- Needed: 200 a year of a cross frame that spans a drone's centre body and bridges its parachute tub.
- Datum: centre line, and the level where the skins meet. Inner skin faces are about 44 mm above it at the middle; the section curve is supplied.
- Two lengthwise webs, 3 mm thick, middles 41.5 mm out. Each has a slot from above, down to 10.9 mm over the datum.
- Tub: 71.2 mm wide at its roof, 19 mm above the datum, widening 1.5° a side downward.
- A 3 mm tray lies on the tub, with a 14 mm wide tab at the centre. The tub's spring can lift it here with 28 N.
- At each end, about 200 mm out, a 3 mm upright fitting has a slot 4.2 mm high, centred 1 mm above the datum. Its inner face is 200.3 mm out at the frame's rear face, and runs outward by 7.6° toward the nose.
- The frame is glued to the webs, the skins, the tray and the end fittings.
- Power leads pass 58 to 68 mm left of centre, within 8 mm of the datum.
- Damp air.

This frame has to be wide, light and exact where other pieces slot in. Laser-cut 3 mm plywood suits that, and the 28 N from the tray is little for it. For the damp air it must be plywood with weatherproof glue, varnished on faces and edges except where it is glued in.

It drops over both webs from above. The lower cut-out is 86.2 mm wide, just over the webs' outer faces, and ends 11.1 mm above the datum, where the frame sits in their slots. These are open at the top, so the glue on the webs and skins holds the frame down when the tray lifts. Between the webs the opening goes on up to 19.2 mm and is 78 mm wide. That clears the tub's roof by 0.2 mm and its sides by about 3 mm.

A notch at the crown, 14.2 mm wide and 2.9 mm deep, takes the tray's tab. About 22 mm of wood remains above it to bridge the gap. The bridge is thinnest over the opening's upper corners, at about 11 mm. Even if the full 28 × 78 / 4 = 546 N·mm acted there, the stress would be 546 / (3 × 11² / 6) = 9 N/mm², which plywood bears well.

Each end has a tab 4 mm high that enters the end fitting by 2.6 mm. A 36 mm wide window on each side leaves a rim of at least 7 mm; the left one also passes the leads.

CAD program (build123d, mm):

```python
"""Rear frame. Comes down over the keel webs, and bridges the parachute's tub.

Drawn lying flat, with its origin on the brief's datum: X to the left, Y up, Z forward.
MID and TUB_ROOF are heights from the drone's own zero, 217 mm below that datum.
"""

import math
from bisect import bisect
from functools import cache
from itertools import accumulate
from build123d import *

MID = 217  # parting plane of the body shells
BODY_WALL = 1.1
GLUE = 0.1  # bond line between a frame and a skin
BODY = [(30, 19, 20, 19, 18, 2.0, 50, 50), (60, 19, 20, 19, 18, 2.0, 120, 140), (100, 22, 24, 22, 23, 2.1, 250, 400),
        (150, 27, 31, 27, 35, 2.2, 700, 1800), (220, 35, 40, 35, 49, 2.3, 1400, 4500), (300, 44, 48, 45, 58, 2.4, 2100, 7500),
        (380, 52, 55, 55, 65, 2.5, 2500, 9000), (460, 58, 60, 59, 68, 2.5, 2600, 8500), (540, 62, 64, 55, 66, 2.5, 2500, 5000),
        (600, 64, 65, 49, 62, 2.5, 1700, 2200), (650, 65, 65, 42, 56, 2.5, 500, 800)]
SPINE_FULLNESS, CHEEK_DEPTH = 1.8, 16
FOIL = [(0, 0, 0), (0.02, 11, 9), (0.08, 22, 15), (0.2, 32, 20), (0.35, 35, 22), (0.55, 31, 20), (0.75, 21, 14), (0.9, 10, 7), (1, 1.5, 1.5)]
TE_R = FOIL[-1][1]
ROOT_X, ROOT_Y, ROOT_CHORD, SEAM_ANGLE = 239, 199, 302, 7.6  # trailing edge at the wing joint
CENTRE_SPAN, CENTRE_TE, CENTRE_LE, CENTRE_FOIL = 170, 122, 611, (1.26, 1.42)  # the wing's edges and thickness this far inboard of the joint
PLY = 3
SLOT_PLAY = 0.2
RIM = 7
KEEL_Y = 41.5
REAR_HALVING = 11
REAR_FRAME_X = 273.5
TAB = 14
UP, DOWN = 1, -1  # the side of the parting plane
TUB_ROOF = 236


def sin(degrees):
    return math.sin(math.radians(degrees))


def cos(degrees):
    return math.cos(math.radians(degrees))


def tan(degrees):
    return math.tan(math.radians(degrees))


def spline(xs, ys):
    """The batten curve through these points, as a function."""
    h = [b - a for a, b in zip(xs, xs[1:])]
    lean, bend = [0.0], [0.0]
    for k in range(1, len(h)):
        pivot = 2 * (h[k - 1] + h[k]) - h[k - 1] * lean[-1]
        lean.append(h[k] / pivot)
        bend.append((6 * ((ys[k + 1] - ys[k]) / h[k] - (ys[k] - ys[k - 1]) / h[k - 1]) - h[k - 1] * bend[-1]) / pivot)
    bend.append(0.0)
    for k in range(len(h) - 1, 0, -1):
        bend[k] -= lean[k] * bend[k + 1]

    def value(x):
        k = min(max(bisect(xs, x) - 1, 0), len(h) - 1)
        t = (x - xs[k]) / h[k]
        return ys[k] * (1 - t) + ys[k + 1] * t - h[k] ** 2 * t * (1 - t) * ((2 - t) * bend[k] + (1 + t) * bend[k + 1]) / 6
    return value


def fair(stations, rows):
    """The row at any station, faired through a table's rows."""
    columns = [spline(stations, column) for column in zip(*rows)]
    return cache(lambda at: [column(at) for column in columns])


def curve(points):
    return Edge.make_spline([Vector(p) for p in points], parameters=list(range(len(points))))


def closed(*runs):
    """A wire of curves through each run of points, joined by straight lines."""
    edges = []
    for run, after in zip(runs, runs[1:] + runs[:1]):
        if len(run) > 1:
            edges.append(curve(run))
        if (Vector(run[-1]) - Vector(after[0])).length > 1e-6:
            edges.append(Edge.make_line(run[-1], after[0]))
    return Wire(edges)


ORDINATE = {side: spline([math.sqrt(r[0]) for r in FOIL], [r[column] for r in FOIL]) for side, column in ((UP, 1), (DOWN, 2))}
BODY_ROW = fair([r[0] for r in BODY], [r[1:] for r in BODY])


def foil(side, share, chord, thick):
    """Height of the airfoil at a share of its chord, with a round trailing edge."""
    return (thick * ORDINATE[side](math.sqrt(share)) + (1 - thick) * TE_R * share) * math.sqrt(1 - math.exp(2 * (share - 1) * chord / TE_R))


def blend(a, b, width):
    return max(a, b) + max(1 - abs(a - b) / width, 0) ** 3 * width / 6


def body_square(side, x, y):
    """The square of the body's height, below 0 beyond its edge: spine or belly, blended into the wing."""
    half, high, belly_half, deep, full, upper_blend, lower_blend = BODY_ROW(x)
    inboard = (ROOT_Y + (x - ROOT_X) * tan(SEAM_ANGLE) - y) / CENTRE_SPAN
    root_le = ROOT_X + ROOT_CHORD * cos(SEAM_ANGLE)
    te, le = ROOT_X + (CENTRE_TE - ROOT_X) * inboard, root_le + (CENTRE_LE - root_le) * inboard
    thick = 1 + (CENTRE_FOIL[side < 0] - 1) * inboard
    if x > le:
        wing = (le - x) / (le - te) * (thick * ORDINATE[side](0.01) / 0.01) ** 2
    elif x < te:
        wing = 2 * TE_R * (x - te) - (x - te) ** 2 / 2
    else:
        wing = foil(side, (le - x) / (le - te), le - te, thick) ** 2
    wing -= max(-inboard * CENTRE_SPAN - 3, 0) ** 3 / 250  # closes the loft outboard of the joint
    if side == UP:
        return blend(high ** 2 * (1 - (y / half) ** max(SPINE_FULLNESS, 4 - full)), wing, upper_blend)
    cheek = CHEEK_DEPTH ** 2 * (1 - (y / half) ** 2)
    return blend(deep ** 2 * (1 - (y / belly_half) ** full), blend(wing, cheek, min(lower_blend, 300)), lower_blend)


@cache
def body_edge(side, x):
    """Half width at which this side's surface runs out."""
    inside, outside = 0, 330
    for _ in range(36):
        y = (inside + outside) / 2
        inside, outside = (y, outside) if body_square(side, x, y) > 0 else (inside, y)
    return inside


def body_width(side, x):
    """Half width of a shell's rim: along the fuselage the lower follows the upper."""
    own = body_edge(side, x)
    return own + (body_edge(UP, x) - own) * min(max((180 - own) / 60, 0), 1)


def body_height(side, x, y):
    near = [(math.floor(x), 1 - x % 1), (math.floor(x) + 1, x % 1)]
    shift = sum(share * (body_edge(side, at) - body_width(side, at)) * (abs(y) / body_width(side, at)) ** 3 for at, share in near)
    return math.sqrt(max(body_square(side, x, abs(y) + shift), 0))


def within(height, side, x, y, depth):
    """Height of the surface that lies depth inside a skin: the lowest place of a ball that rolls on it."""
    def rest(dx, dy):
        return height(side, x + dx, y + dy) - math.sqrt(max(depth ** 2 - dx ** 2 - dy ** 2, 0))
    gx, gy = (height(side, x - 0.5, y) - height(side, x + 0.5, y)), (height(side, x, y - 0.5) - height(side, x, y + 0.5))
    steep = math.hypot(gx, gy) + 1e-9
    return min(rest(gx / steep * depth * sin(a), gy / steep * depth * sin(a)) for a in range(0, 91, 6))


def across(x):
    return Location(Plane((x, 0, MID), x_dir=(0, 1, 0), z_dir=(1, 0, 0)))


ROOF_TAB = TUB_ROOF + PLY / 2 - MID
BODY_SKIN = (body_height, BODY_WALL + GLUE, Pos(0, 0, MID))


def room(skin, place, thick):
    """For a flat piece that stands in a skin: how far it may reach up or down at each X."""
    height, depth, frame = skin
    plane = Plane(frame.inverse() * place)
    faces = [plane.origin + plane.z_dir * t for t in (-thick / 2, thick / 2)]
    return cache(lambda side, s: min(within(height, side, p.X + plane.x_dir.X * s, p.Y + plane.x_dir.Y * s, depth) for p in faces))


def outline(reach, first, last, least=1.5, pitch=4):
    """The face that fills this room from first to last, or to where the skins close in."""
    ends = []
    for end in (first, last):
        good = (first + last) / 2
        for _ in range(16):
            good, end = (end, end) if min(reach(UP, end), reach(DOWN, end)) > least else ((s, end) if min(reach(UP, s := (good + end) / 2), reach(DOWN, s)) > least else (good, s))
        ends.append(good)
    fine, runs = [ends[0] + (ends[1] - ends[0]) * (1 - cos(180 * k / 120)) / 2 for k in range(121)], []
    for side in (UP, DOWN):
        run = [0, *accumulate(math.hypot(b - a, reach(side, b) - reach(side, a)) for a, b in zip(fine, fine[1:]))]
        count = round(run[-1] / pitch)
        spots = [fine[i := bisect(run, r := run[-1] * k / count) - 1] + (fine[i + 1] - fine[i]) * (r - run[i]) / (run[i + 1] - run[i]) for k in range(count)]
        runs.append([(s, side * reach(side, s), 0) for s in [*spots, ends[1]]][::-side])
    return Face(closed(*runs))


def lightening(reach, *spans):
    """Windows between the given X that leave a rim above and below."""
    for a, b in spans:
        top, bottom = (side * (min(reach(side, s) for s in (a + 3, (a + b) / 2, b - 3)) - RIM) for side in (UP, DOWN))
        with Locations(((a + b) / 2, (top + bottom) / 2)):
            RectangleRounded(b - a, top - bottom, min(b - a, top - bottom) * 0.4, mode=Mode.SUBTRACT)


def notch(x0, x1, y0, y1, corner=0, mode=Mode.SUBTRACT):
    with Locations(((x0 + x1) / 2, (y0 + y1) / 2)):
        RectangleRounded(abs(x1 - x0), abs(y1 - y0), corner, mode=mode) if corner else Rectangle(abs(x1 - x0), abs(y1 - y0), mode=mode)


def slot(x, y, wide, high):
    """Takes a tab or a crossing web of this size."""
    notch(x - (wide + SLOT_PLAY) / 2, x + (wide + SLOT_PLAY) / 2, y - (high + SLOT_PLAY) / 2, y + (high + SLOT_PLAY) / 2)


def seam_y(x):
    return ROOT_Y + (x - ROOT_X) * tan(SEAM_ANGLE)


def wing_frame(x):
    """A frame from body rib to body rib, with a tab into each."""
    reach, end = room(BODY_SKIN, across(x), PLY), seam_y(x - PLY / 2) - (PLY + 0.1) / cos(SEAM_ANGLE)
    add(outline(reach, -end, end))
    notch(-end - PLY + 0.4, end + PLY - 0.4, -1, 3, mode=Mode.ADD)
    return reach


inner, roof = KEEL_Y - PLY / 2 - 1, TUB_ROOF + SLOT_PLAY - MID
with BuildPart() as part:
    with BuildSketch():
        reach = wing_frame(REAR_FRAME_X)
        slot(0, REAR_HALVING - 50, 2 * KEEL_Y + PLY, 100)
        notch(-inner, inner, 0, roof, 3)
        slot(0, ROOF_TAB, TAB, PLY)
        lightening(reach, (52, 88), (-88, -52))
    extrude(amount=PLY / 2, both=True)

result = part.part
```
